Four of these carry a robot's bumper decks below its body. Datum: the upper of two cross screws in the fork that holds the top end.

1. The fork's slot is 28.1 mm wide. Two 6 mm shoulder screws cross it, 20 mm apart along the strut. The fork's roof is 18 mm above the datum.
2. The strut leans 31° from the vertical, in the plane square to the screws.
3. Its lower end joins a horizontal aluminium plate, 48 × 76 mm, whose top is 223 mm below the datum.
4. In a collision one strut may take 710 N horizontally, from any direction, acting 11 mm below that plate's top.
5. The deck must not droop or rattle on the two screws.
6. Indoor use.
7. Forty a year.

A push can come from any side, so a solid round section suits, and 28 mm bar fills the fork's slot with 0.1 mm to spare. It must be drawn bar, which comes no thicker than its nominal size; extruded bar may be 0.3 mm over and wouldn't go in. Any paint stops short of the fork. 6061-T6 is light and welds to the plate.

The worst push is square to the lean. It acts 253 mm along the strut from the lower screw, giving 180 Nm. With the screw hole deducted, the section modulus is 1,371 mm³, so the stress is 131 MPa, about half the alloy's yield.

The bar is sawn square at the top and at 31° at the bottom, so that it lies flat on the plate; its axis is 260 mm long from the datum. It runs 10 mm past the upper screw, which leaves 7 mm of metal beyond the hole and about 2 mm below the fork's roof.

Both holes are reamed to 6 mm, together with the fork's, because slack over a 20 mm spacing would grow about twelvefold at the deck.

The model, in CadQuery:

```python
"""Strut. The origin is the datum, on the strut's axis; z runs down along the strut, and x along the screws."""

from math import cos, radians, tan
import cadquery as cq

FLOOR_Z = 496
DECK_Z = 235
CLEVIS_PIN = 30
CLEVIS_PITCH = 20
FIT_D = 6
STRUT_D = 28
STRUT_LEAN = 31
STRUT_OVER = 10
SHOE = (48, 76, 8)
STRUT_DROP = FLOOR_Z - CLEVIS_PIN - DECK_Z - SHOE[2]
STRUT_L = STRUT_DROP / cos(radians(STRUT_LEAN))

STRUT_HOLES = [(0, z) for z in (0, CLEVIS_PITCH)]

rise = STRUT_D * tan(radians(STRUT_LEAN))
lean_cut = (
    cq.Workplane("YZ")
    .polyline([
        (-STRUT_D, STRUT_L - rise),
        (STRUT_D, STRUT_L + rise),
        (STRUT_D, STRUT_L + 2 * STRUT_D),
        (-STRUT_D, STRUT_L + 2 * STRUT_D),
    ])
    .close()
    .extrude(STRUT_D, both=True)
)
holes = cq.Workplane("YZ").pushPoints(STRUT_HOLES).circle(FIT_D / 2).extrude(STRUT_D, both=True)

result = (
    cq.Workplane("XY")
    .workplane(offset=-STRUT_OVER)
    .circle(STRUT_D / 2)
    .extrude(STRUT_OVER + STRUT_L + STRUT_D)
    .cut(lean_cut)
    .cut(holes)
)
```
